The inner part of a servo motor's stator core is an 80 mm stack of flat sheets, and this job is the sheet. On the motor's axis, a 45 mm rotor with eight poles turns inside it at 2500 rpm. Outside it, a yoke ring of 66.5 mm bore slides on lengthwise; it has twelve recesses, 5.64 wide, which reach radius 33.52. Before that, twelve ready-wound coils are pushed on radially from outside; each has an opening 5.68 wide and must stop before radius 23.8. Each pole of the core carries about 6.5e-4 Wb at its peak. The 11.5 N m peak torque passes out through the yoke's recesses, at winding temperatures near 123 °C. With 160 sheets in a 0.5 mm gauge to a motor, we need 3.2 million a year.

Coils that arrive from outside need parallel teeth without outer heads, so the sheet is a star: twelve teeth, 5.6 mm wide, joined at their tips. The flux density in a tooth is 6.5e-4 / (5.6 x 80 x 0.97 mm²) = 1.5 T, which M400-50A carries well.

The tips are joined by bridges 0.52 mm thick across the slots. They keep the star in one piece and its 46 mm bore round, and saturate, so they pass only a little flux from tooth to tooth. The flat behind each tip, at 23.8 mm, is the coil's stop. Teeth end at radius 33.5, with 0.02 mm of play in the yoke.

Stamping suits millions of sheets. One half-sheared peg in each tooth, 1 mm across and 0.25 high, grips the next sheet, so the pack leaves the die whole.

CAD program (CadQuery, mm):

```python
"""Stator lamination. Each slot's mouth is shut by a thin bridge, which saturates."""

from math import cos, radians, sin
import cadquery as cq

SHEET = 0.5
DIMPLE_D, DIMPLE_H, DIMPLE_GRIP = 1, 0.25, 0.02                 # half-sheared pegs interlock the sheets of every pack in the die
STATOR_BORE = 46
TEETH, TOOTH_W, TIP_AT, TOOTH_END, SLOT_MOUTH, BRIDGE, SHEET_CORNER = 12, 5.6, 23.8, 33.5, 2.4, 0.52, 0.25
TOOTH_DIMPLE_R = 30.5


def polar(r, angle):
    return r * cos(radians(angle)), r * sin(radians(angle))


TOOTH_ANGLES = [360 / TEETH * k for k in range(TEETH)]
HALF_SLOT = 180 / TEETH


def interlocked(sheet, dimples):
    """A sheet with a pit at each dimple, and under it a peg that grips the pit of the sheet before."""
    pegs = cq.Workplane("XY").pushPoints(dimples).circle((DIMPLE_D + DIMPLE_GRIP) / 2).extrude(-DIMPLE_H)
    pits = (
        cq.Workplane("XY", origin=(0, 0, SHEET))
        .pushPoints(dimples)
        .circle(DIMPLE_D / 2)
        .extrude(-DIMPLE_H)
    )
    return sheet.union(pegs).cut(pits)


TOOTH_DIMPLES = [polar(TOOTH_DIMPLE_R, a) for a in TOOTH_ANGLES]
MOUTH_AT = STATOR_BORE / 2 + BRIDGE


def star(end):
    """Twelve teeth on the ring of their tips."""
    body = (
        cq.Workplane("XY")
        .polygon(TEETH, 2 * TIP_AT / cos(radians(HALF_SLOT)))
        .extrude(SHEET)
        .rotate((0, 0, 0), (0, 0, 1), HALF_SLOT)
    )
    root = STATOR_BORE / 2
    tooth = (
        cq.Workplane("XY")
        .center((root + end) / 2, 0)
        .rect(end - root, TOOTH_W)
        .extrude(SHEET)
        .edges("|Z and >X")
        .fillet(SHEET_CORNER)
    )
    for a in TOOTH_ANGLES:
        body = body.union(tooth.rotate((0, 0, 0), (0, 0, 1), a))
    return body.cut(cq.Workplane("XY").circle(STATOR_BORE / 2).extrude(SHEET))


sheet = star(TOOTH_END)
mouth = (
    cq.Workplane("XY")
    .center(MOUTH_AT + SLOT_MOUTH / 2, 0)
    .rect(SLOT_MOUTH, SLOT_MOUTH)
    .extrude(SHEET)
    .edges("|Z")
    .fillet(SHEET_CORNER)
)
for a in TOOTH_ANGLES:
    sheet = sheet.cut(mouth.rotate((0, 0, 0), (0, 0, 1), a + HALF_SLOT))

result = interlocked(sheet, TOOTH_DIMPLES)
```
